Please draw the outer plate of a rover wheel. It passes 1.4 N m from a steel hub to a plastic rim and covers the opening between them. The motor's gearbox must feel no push along the axle.

Zero is the rim's outer face; distances run outboard. The rim has six pockets, 4.5 mm deep and 13.1 mm wide, between radii of 27.5 and 30.3 mm. A retaining ring on the axle reaches a radius of 24.5 mm up to 0.8 mm, and the motor's tube is 40 mm across up to 4 mm.

The hub's flange is 39 mm across. It starts at 10.5 mm, and its outer face at 15.5 mm has five M4 threads on a 32 mm circle. Beyond it a 23 mm nose reaches 23.5 mm. The wheel stands in sun, rain and mud. Yearly need is 800.

The flange sits 15.5 mm outside the rim, so the plate becomes a hollow cone, 60 mm across at the rim and 41 mm at its outer face. I print it solid in ASA, outer face down. The cone widens gently enough to need no support.

Six dogs, 12.5 mm wide, reach 4 mm into the rim's pockets. They slide freely endways, and the plate stands 0.5 mm off the rim, so no push reaches the gearbox. Each dog carries 1.4 / (6 x 0.029) = 8 N.

The 5 mm front wall lies on the flange, and its 23.3 mm hole centres on the nose. Plastic under a screw head would creep in the sun and lose the clamp. The five holes are therefore 5.6 mm wide, for steel limiters as long as the wall is thick. The plastic then bears only the drive, 1.4 / (5 x 0.016) = 18 N a screw. A 52 mm opening at the back clears the retaining ring.

The part in CadQuery (millimetres):

```python
"""Torque plate. Here z = 0 is the back edge of its cone, 0.5 outboard of the rim's outer face, and z runs outboard."""

from math import radians, sin
import cadquery as cq

TRACK = 354
RIM_W = 44
WHEEL_OD = 52
RIM_START = TRACK / 2 - RIM_W / 2
HUB_D = 23
HUB_PCD = 32
CONE_FACE = 219.5
CONE_D = (60, 41)
CONE_T = 5
FLANGE_D = 39
HUB_SLEEVE = (4.3, 5.6)  # compression limiters take the hub screws' preload past the plastic
PLATE_AT = RIM_START + RIM_W + 0.5  # clear of the rim's face, so that the gearbox bears no end load
DOGS, DOG_R, DOG_ANGLE, DOG_H = 6, 27.8, 24, 4


def dogs(depth):
    half = CONE_D[0] / 2 * sin(radians(DOG_ANGLE / 2))
    bars = cq.Workplane("XY").polarArray(30, 0, 360, DOGS).rect(20, 2 * half).extrude(-depth)
    return cq.Workplane("XY").circle(CONE_D[0] / 2).circle(DOG_R).extrude(-depth).intersect(bars)


height, base, top = CONE_FACE - PLATE_AT, CONE_D[0] / 2, CONE_D[1] / 2
hub_holes = (
    cq.Workplane("XY", origin=(0, 0, height))
    .polarArray(HUB_PCD / 2, 0, 360, 5)
    .circle(HUB_SLEEVE[1] / 2)
    .extrude(-CONE_T)
)
plate = (
    cq.Workplane("XZ")
    .polyline([(WHEEL_OD / 2, 0), (base, 0), (base, 3), (top, height), (HUB_D / 2 + 0.15, height), (HUB_D / 2 + 0.15, height - CONE_T),
               (FLANGE_D / 2 + 0.5, height - CONE_T), (FLANGE_D / 2 + 0.5, height - CONE_T - 3), (WHEEL_OD / 2, 3)])
    .close()
    .revolve(360, (0, 0), (0, 1))
    .union(dogs(DOG_H + PLATE_AT - RIM_START - RIM_W))
    .cut(hub_holes)
)

result = plate
```
